- The floor of a pool cleaner's debris room: it carries the suction mouth and opens for emptying.
- Datum: pool floor under the mouth's centre; z up, y toward the toe.
- Hood: rim at z = 8.5, radius 55 to 57.5, bulging to radius 61 to 63.5 on each side. Behind the catch button it is flattened to a wall of radius 81.7 to 83.5 about y = 40. Over the two debris tunnels it is notched, 29.4 mm wide and up to z = 11.05. Hinge lug 18 mm wide on a 3 x 35 mm pin along x at y = 62.5, z = 13.
- Soft sole: grips an edge of radius 66 between z = 6 and 8.5. Two debris tunnels in it, 24 mm wide and reaching z = 8.5, run 32° either side of the toe. Two ears on the sole stand 0.4 mm beyond the hinge pin's ends and keep the pin in.
- Catch button: two 6 mm posts at x = ±24, y = -47, moving 2.6 mm toward the toe. Its spring, 7 mm across and 10 long when free, lies along y at z = 12.1 and pushes from y = -46.2.
- Rubber flap over the mouth at z = 24, 1.5 mm thick, held by 2.9 mm screws with 9 mm washers at x = ±7, y = -26.
- Basket: rests at z = 11, outer radius 54.7.
- Load: 0.25 bar over the room, 238 N toward the hood; 0.35 kg of debris. The head must sink first.
- 60,000 a year, in chlorinated water.

Weight is wanted here, so I choose PVC, which is clearly denser than water. Everything on the plate stands upright and draws from one mould. If the inner face of the basket's lip followed the hood's wall, it would lean inward by up to 0.04 mm at the top and catch in the mould. So it leans outward, by 1° round the band and by 0.6° along the flattened heel. Only the hinge holes need side pins.

The plate is a 2.5 mm disc. Suction presses it against the hood's rim, so the catch never carries the 238 N. The mouth rises as a chimney to z = 24, which keeps settled debris from sliding back. Over the tunnels the plate steps up into roofs 2.5 mm thick, so the tunnels keep their full height as far as the mouth.

Two knuckles, each 8.2 mm wide, leave 0.3 mm beside the lug. Their 3.25 mm holes let the pin slide in freely.

Slots of 8.6 x 6.3 mm guide the button's posts and end their 2.6 mm travel. A shallow cradle holds the free spring until the button is on. On each flap screw's post a 1.25 mm collar stops the washer, so the rubber is squeezed by only a sixth. A lip up to z = 11 carries the basket.

The part in build123d (millimetres):

```python
"""Bottom plate."""

from math import radians, tan
from build123d import *

WALL = 2.5
DRAFT, RIB_DRAFT, PIN_DRAFT = 1, 0.6, 0.55
RIB = 2
PLAY = 0.3
PILOT_D = 2.3
BOSS_D = 6
PLATE_BOTTOM, PLATE_TOP, PLATE_R = 6, 8.5, 66
BAND_R = 57.5
RECESS_R = 83.7
RECESS_CENTRE = 40
HINGE_Y, HINGE_Z, KNUCKLE_R = 62.5, 13, 3.3
HINGE_PIN_LENGTH = 35
HINGE_HOLE_D = 3.25
LUG_HALF = 9
RIM_TOP = 11  # labyrinth lip on the bottom plate
MOUTH_R, CHIMNEY_TOP = 16, 24
FLAP_SCREWS = [(7, -26), (-7, -26)]
FLAP_HOLE_D, FLAP_SEAT = 5.4, 1.25  # each washer seats on a collar, and squeezes the flap by a sixth
CLASP_TRAVEL = 2.6
GUIDES = [(24, -47), (-24, -47)]
SPRING_D = 7
SPRING_SEAT, SPRING_POST = -54.8, -46.2
CRADLE_LENGTH = 5.6
CRADLE_HEIGHT = 1.3
SPRING_Z = PLATE_TOP + SPRING_D / 2 + 0.1
FOOT_LIP = 1.7
TOE_R = 79.5
TUNNEL_W, TUNNELS = 24, (58, 122)  # 8.5 high from the toe to the mouth, for leaves, twigs and pebbles
TUNNEL_LEAN = 15  # of their sides


def slope(length, angle=DRAFT):
    return length * tan(radians(angle))


def about_y(outline, height=0):
    """A solid of revolution about a line along y at that height; outline: (radius, y)."""
    with BuildPart() as solid:
        with BuildSketch(Plane.XY.offset(height)):
            Polygon(*outline, align=None)
        revolve(axis=Axis((0, 0, height), (0, 1, 0)))
    return solid.part


def about_z(outline):
    """A solid of revolution about z; outline: (radius, z)."""
    with BuildPart() as solid:
        with BuildSketch(Plane.XZ):
            Polygon(*outline, align=None)
        revolve(axis=Axis.Z)
    return solid.part


def to_axis(line):
    """Closes a line of (radius, length) on its axis."""
    return [(0, line[0][1]), *line, (0, line[-1][1])]


def post(radius, z0, z1, at=(0, 0), draft=DRAFT):
    """A round post along z that narrows from z0 to z1."""
    return Pos(*at) * about_z(to_axis([(radius, z0), (radius - slope(abs(z1 - z0), draft), z1)]))


def pilot(diameter, mouth, floor, at):
    """The cored hole for a tapping screw."""
    return post(diameter / 2 + slope(abs(floor - mouth), PIN_DRAFT) / 2, mouth, floor, at, PIN_DRAFT)


def block(plane, u, v, height, draft=RIB_DRAFT, both=False):
    """A drafted block that stands on the rectangle u x v of a plane."""
    with BuildPart() as solid:
        with BuildSketch(plane):
            with Locations((sum(u) / 2, sum(v) / 2)):
                Rectangle(abs(u[1] - u[0]), abs(v[1] - v[0]))
        extrude(amount=height, taper=draft, both=both)
    return solid.part


def tunnels(wall, top, length):
    """The two ways for coarse debris, from the mouth out through the toe, widened by wall."""
    half = TUNNEL_W / 2 + wall
    with BuildPart() as ways:
        for toward in TUNNELS:
            with BuildSketch(Plane.YZ.rotated((0, 0, toward))):
                Polygon(*[(side * (half + slope(PLATE_TOP - z, TUNNEL_LEAN)), z) for side, z in ((-1, 0), (1, 0), (1, top), (-1, top))], align=None)
            extrude(amount=length)
    return ways.part


def debris_room(inset, z0, z1):
    """The round room in the band, flattened at the heel, inset from its walls."""
    fall = slope(z0 - PLATE_TOP)
    with BuildPart() as room:
        add(post(BAND_R - WALL - inset - fall, z0, z1))
        add(post(RECESS_R - RIB - inset - slope(z0 - PLATE_TOP, RIB_DRAFT), z0, z1, (0, RECESS_CENTRE), RIB_DRAFT), mode=Mode.INTERSECT)
    return room.part


def hinge_bore():
    """The pin's way through both knuckles, with a lead-in at each end."""
    end, radius = HINGE_PIN_LENGTH / 2, HINGE_HOLE_D / 2
    return Pos(0, HINGE_Y, HINGE_Z) * Rot(Y=90) * about_z(to_axis([(radius + 0.5, -end), (radius, 0.5 - end), (radius, end - 0.5), (radius + 0.5, end)]))


with BuildPart() as plate:
    add(about_z([(MOUTH_R + 3, PLATE_BOTTOM), (PLATE_R, PLATE_BOTTOM), (PLATE_R, PLATE_TOP), (MOUTH_R + 4.5, PLATE_TOP), (MOUTH_R + 2.4, RIM_TOP),
                 (MOUTH_R + 2.1, CHIMNEY_TOP), (MOUTH_R - 0.2, CHIMNEY_TOP), (MOUTH_R, RIM_TOP - 1)]))
    with BuildPart() as rim:
        add(debris_room(PLAY, PLATE_TOP, RIM_TOP))
        add(about_z(to_axis([(BAND_R - WALL - PLAY + 0.1, PLATE_TOP), (BAND_R - WALL - PLAY - 1.4, RIM_TOP)])), mode=Mode.INTERSECT)
        add(debris_room(PLAY + WALL, RIM_TOP, PLATE_TOP), mode=Mode.SUBTRACT)  # from the top down, so that it widens upward and draws
    with BuildPart():  # the tunnels' roofs
        add(tunnels(WALL, RIM_TOP, PLATE_R))
        add(about_z([(MOUTH_R + 1, PLATE_TOP), (PLATE_R - FOOT_LIP - 0.2, PLATE_TOP), (PLATE_R - FOOT_LIP - 0.3, RIM_TOP), (MOUTH_R + 1, RIM_TOP)]), mode=Mode.INTERSECT)
    add(tunnels(0, PLATE_TOP, TOE_R), mode=Mode.SUBTRACT)
    for at in FLAP_SCREWS:
        add([post(BOSS_D / 2 + 0.7, PLATE_TOP, CHIMNEY_TOP, at, RIB_DRAFT), post(FLAP_HOLE_D / 2 - 0.1, CHIMNEY_TOP, CHIMNEY_TOP + FLAP_SEAT, at)])
        add(block(Plane.XY.offset(PLATE_TOP), (at[0] - RIB / 2, at[0] + RIB / 2), (at[1], -MOUTH_R), CHIMNEY_TOP - PLATE_TOP))
        add(pilot(PILOT_D, CHIMNEY_TOP + FLAP_SEAT, PLATE_TOP, at), mode=Mode.SUBTRACT)
    with BuildPart():  # the spring's cradle and post
        across = (PLAY - SPRING_D / 2, SPRING_D / 2 - PLAY)
        add(block(Plane.XY.offset(PLATE_TOP), across, (SPRING_POST - CRADLE_LENGTH, SPRING_POST + 1), CRADLE_HEIGHT))
        add(about_y(to_axis([(SPRING_D / 2 + 0.05, y) for y in (SPRING_SEAT, SPRING_POST + 1)]), SPRING_Z), mode=Mode.SUBTRACT)
        add(block(Plane.XY.offset(PLATE_TOP), across, (SPRING_POST, SPRING_POST + 1.8), SPRING_D))
    for side in (1, -1):
        with BuildPart():
            with BuildSketch(Plane.YZ):
                with Locations((HINGE_Y, HINGE_Z)):
                    Circle(KNUCKLE_R)
                    Rectangle(2 * KNUCKLE_R, HINGE_Z, align=(Align.CENTER, Align.MAX))
            extrude(amount=side * HINGE_PIN_LENGTH)
            across = (side * (LUG_HALF + PLAY), side * HINGE_PIN_LENGTH / 2)
            add(block(Plane.XY.offset(PLATE_TOP), across, (HINGE_Y - KNUCKLE_R + 0.01, HINGE_Y + KNUCKLE_R - 0.01), HINGE_Z), mode=Mode.INTERSECT)
    add(hinge_bore(), mode=Mode.SUBTRACT)
    with BuildSketch(Plane.XY.offset(PLATE_BOTTOM)):  # the slots guide the clasp and end its travel
        with Locations(*[(x, y + CLASP_TRAVEL / 2) for x, y in GUIDES]):
            SlotOverall(BOSS_D + CLASP_TRAVEL, BOSS_D + PLAY, rotation=90)
    extrude(amount=WALL, mode=Mode.SUBTRACT)

result = plate.part
```
